This part is the cockpit of a toy robot: an astronaut stands in it, and the canopy hinges on it. Datum: centre of the deck opening, at the deck's top; X forward.

- Opening: 44.4 mm square, corners R 6, with a 30.4 mm wide channel, 4.5 mm deep, running out through the rear wall.
- The torso's two shells close round the part. Ledges beyond 26 mm to each side, 4.5 mm down, and the deck's underside, 1.9 mm down, can trap it. The side walls are 33 mm out.
- Below deck, 29 mm to each side and 40 mm down are free.
- Canopy hinge: 3 mm pin, 30 mm long, knurled in the eye that it enters last, at X -45.5, 1.5 mm up. The canopy's knuckle is 20 mm wide. Its tail swings down to 5.6 mm below the axis and must be stopped at 90 degrees, its face then upright through the axis.
- Astronaut: 70 mm tall, body 13 mm deep, with a pack that stands 4 mm out behind from 25.5 mm above his soles; boots 10 mm apart with holes 3.65 × 7 mm. The canopy's roof is 42.7 mm up.
- 50,000 a year.

Floor, hinge and stop belong in one piece, so the hinge does not depend on how the shells meet. I mould it in ABS with 1.3 mm walls.

The floor lies 32 mm below the deck, which leaves 4.7 mm over the astronaut's helmet. He stands on two tapered pegs, 3.4 mm at the foot and 6.5 mm high. A console in front and a rib behind, both 24 mm high, keep him upright with about 1 mm to spare before and behind his body. The rib stops 1.5 mm under his pack. The console is hollow from below so that it does not sink.

A 1.8 mm flange, 62 mm wide, lies between ledges and deck and needs no screws. Behind, it runs on as a tongue to two eyes outside the knuckle. Their 2.98 mm bore grips the pin. The tongue ends exactly in the plane of the hinge axis, and that end face stops the canopy's tail at 90 degrees.

The mould opens up and down; two slides core the eyes.

CAD program (CadQuery, mm):

```python
"""Cockpit tub. The deck's top is at Z = 204; X and Y start at the centre of its opening."""

import math
import cadquery as cq

DRAFT = 1
FINE_DRAFT = 0.6
THIN_WALL = 1.3
RIB = 1.2
CORNER_R = 0.6
LEAD_IN = 0.3
END_PLAY = 0.2
DOWEL_TIGHT = 0.02
DECK_Z = 204
TUB_HALF, TUB_R, TUB_FLOOR_Z, TUB_FLANGE_HALF, TUB_FLANGE_Z = 22, 6, 172, 31, (199.6, 201.4)
HINGE_X = -45.5
HINGE_Z = 205.5
HINGE_D = 3
KNUCKLE_R = 3.2
KNUCKLE_W = 20
HINGE_W = 30
PILOT_LEG_Y = 5
PILOT_PEG_D, PILOT_PEG_H, CONSOLE_X, CONSOLE_H = 3.4, 6.5, 7.2, 24
BOOTS = [(0, -PILOT_LEG_Y), (0, PILOT_LEG_Y)]


def tile(width, height, at=(0, 0), r=0):
    sketch = cq.Sketch().push([at]).rect(width, height).reset()
    return sketch.vertices().fillet(r).reset() if r else sketch


def slab(x0, x1, y0, y1):
    return tile(abs(x1 - x0), abs(y1 - y0), ((x0 + x1) / 2, (y0 + y1) / 2))


def pad(sketch, start, end, taper=DRAFT):
    """Extrudes a sketch from one level to another; it narrows by the taper on the way."""
    return cq.Workplane("XY", origin=(0, 0, start)).placeSketch(sketch).extrude(end - start, taper=taper)


def make_cockpit_tub():
    """All of it."""
    low, high = TUB_FLANGE_Z
    rim_z, lug_y, console_z = DECK_Z - 0.4, KNUCKLE_W / 2 + END_PLAY, TUB_FLOOR_Z + CONSOLE_H
    body, inside = tile(2 * TUB_HALF, 2 * TUB_HALF, r=TUB_R), TUB_HALF - THIN_WALL
    console_d = inside - CONSOLE_X

    tub = pad(body, low, TUB_FLOOR_Z - THIN_WALL).edges("<Z").fillet(CORNER_R + THIN_WALL)
    tub = tub.union(pad(tile(2 * TUB_HALF + 6, 2 * TUB_FLANGE_HALF, r=3), low, high, 0))
    under_flange = cq.selectors.BoxSelector(
        (-TUB_HALF - 1, -TUB_HALF - 1, low - 0.1), (TUB_HALF + 1, TUB_HALF + 1, low + 0.1)
    )
    tub = tub.edges(under_flange).fillet(CORNER_R)
    tub = tub.union(pad(body, high, rim_z, 0))
    tub = tub.union(pad(slab(HINGE_X, -TUB_HALF, -HINGE_W / 2, HINGE_W / 2), low, high, 0))

    # A round of the hinge joined to its foot, seen from the side
    knuckle_profile = (
        cq.Workplane("XZ")
        .moveTo(HINGE_X - KNUCKLE_R, low)
        .lineTo(HINGE_X + KNUCKLE_R, low)
        .lineTo(HINGE_X + KNUCKLE_R, HINGE_Z)
        .threePointArc((HINGE_X, HINGE_Z + KNUCKLE_R), (HINGE_X - KNUCKLE_R, HINGE_Z))
        .close()
        .extrude(HINGE_W, both=True)
    )
    for side in (-1, 1):
        tub = tub.union(pad(slab(HINGE_X, 1 - TUB_HALF, side * (lug_y + RIB), side * HINGE_W / 2), high, rim_z, 2))
        knuckle = pad(
            slab(HINGE_X - KNUCKLE_R, HINGE_X + KNUCKLE_R, side * lug_y, side * HINGE_W / 2), low, HINGE_Z + KNUCKLE_R
        )
        tub = tub.union(knuckle.intersect(knuckle_profile))

    # The well. The pilot stands on two tapered pegs, between a console that is hollow from below and a rib at his back
    console = pad(tile(2 * console_d, TUB_HALF, (inside, 0), 3), TUB_FLOOR_Z, console_z)
    console = console.edges(">Z").fillet(CORNER_R + THIN_WALL)
    spread = CONSOLE_H * math.tan(math.radians(FINE_DRAFT))
    rib_half = RIB / 2 - 0.1 + spread
    rib = pad(
        slab(-TUB_HALF - spread, -CONSOLE_X - 0.2 + spread, -rib_half, rib_half), TUB_FLOOR_Z, console_z, FINE_DRAFT
    )
    well = pad(tile(2 * inside, 2 * inside, r=TUB_R - THIN_WALL), rim_z, TUB_FLOOR_Z).cut(console).cut(rib)

    def is_inside_corner(edge):
        """The edges of the floor, and those at which the console and the rib meet the walls."""
        at = edge.Center()
        on_floor = at.z < TUB_FLOOR_Z + 0.01
        on_wall = abs(at.x) > inside - 1 and abs(at.y) < TUB_HALF / 2 and at.z < console_z + 0.01
        return on_floor or on_wall

    tub = tub.cut(well.edges().filter(is_inside_corner).fillet(CORNER_R))

    hollow = pad(
        tile(2 * (console_d - THIN_WALL), TUB_HALF - 2 * THIN_WALL, (inside, 0), 1.5),
        TUB_FLOOR_Z - THIN_WALL,
        console_z - THIN_WALL,
    )
    tub = tub.cut(hollow.edges(">Z").fillet(CORNER_R))

    slope = math.radians(5)
    peg_top_r = PILOT_PEG_D / 2 - PILOT_PEG_H * math.tan(slope)
    peg = (
        cq.Workplane("XZ", origin=(0, 0, TUB_FLOOR_Z))
        .polyline(
            [
                (0, 0),
                (PILOT_PEG_D / 2, 0),
                (peg_top_r + LEAD_IN * math.sin(slope), PILOT_PEG_H - LEAD_IN * math.cos(slope)),
                (peg_top_r - LEAD_IN, PILOT_PEG_H),
                (0, PILOT_PEG_H),
            ]
        )
        .close()
        .revolve(360, (0, 0, 0), (0, 1, 0))
    )
    for x, y in BOOTS:
        tub = tub.union(peg.translate((x, y, 0)))

    pin = (
        cq.Workplane("XZ")
        .center(HINGE_X, HINGE_Z)
        .circle((HINGE_D - DOWEL_TIGHT) / 2)
        .extrude(HINGE_W, both=True)
    )
    return tub.cut(pin)


result = make_cockpit_tub()
```
